- Closes the back of a robot's charging plug and holds three spring-loaded contacts in it.
- Datum: centre of the plug body's back face (mm). The body is 48 x 24 with R6 corners.
- Contacts at x −13, 0 and 13. A stem of 6 diameter passes out through the lid and moves back by up to 4. There a shoulder of 8 diameter, with a 0.5 chamfer, must stop on the lid.
- Each contact's spring, 10.5 outside and 8.3 inside, rests on the lid with up to 21 N.
- Cable lugs sit on the stems' ends, 6 behind the body at rest, and must stay at least 3 clear behind the lid.
- Two 2.2 tapping screws enter the body at (−6.5, −8) and (6.5, 8).
- 28.8 V between contacts; dry, indoors.
- 40 a year.

The lid has to insulate between bare contacts, so it is plastic. At 40 a year, nylon powder printing gives it without a tool.

It is a flat plate with the body's own outline and is 2 mm thick. That leaves the cable lugs 4 mm. Strength allows it: an outer spring's 21 N acts 10.1 mm from the line through both screws, which makes 212 N mm on a section of about 13 mm³, or 16 MPa.

The three 6.5 mm holes do two jobs. They leave the 6 mm stems 0.25 mm a side, so the contacts slide freely. They are also smaller than the 8 mm shoulders, which stop on a ring only 0.25 mm wide inside their chamfer. The springs rest just outside that ring.

The screw holes are 2.5 mm, clear for the 2.2 mm screws. They lie between the contacts, one on each long side, so neither comes near a spring.

The part in FreeCAD (millimetres):

```python
"""Plug lid. The origin is the centre of its back face; its front face, at z = 2, lies on the plug body."""

import FreeCAD as App
import Part
from FreeCAD import Vector

PLUG = (48, 24)
CONTACT_XS, PLUG_LID_SCREWS = (-13, 0, 13), ((-6.5, -8), (6.5, 8))
THIN = 2


def bore(shape, d, z0, z1, points=((0, 0),)):
    return shape.cut([Part.makeCylinder(d / 2, z1 - z0, Vector(x, y, z0)) for x, y in points])


def rounded_plate(size, radius, thickness):
    length, width = size
    box = Part.makeBox(length, width, thickness, Vector(-length / 2, -width / 2, 0))
    corners = [e for e in box.Edges if abs(e.tangentAt(e.FirstParameter).z) > 0.99]
    return box.makeFillet(radius, corners)


part = rounded_plate(PLUG, 6, THIN)
part = bore(part, 6.5, 0, THIN, [(x, 0) for x in CONTACT_XS])
part = bore(part, 2.5, 0, THIN, PLUG_LID_SCREWS)

result = part
Part.show(result)
```
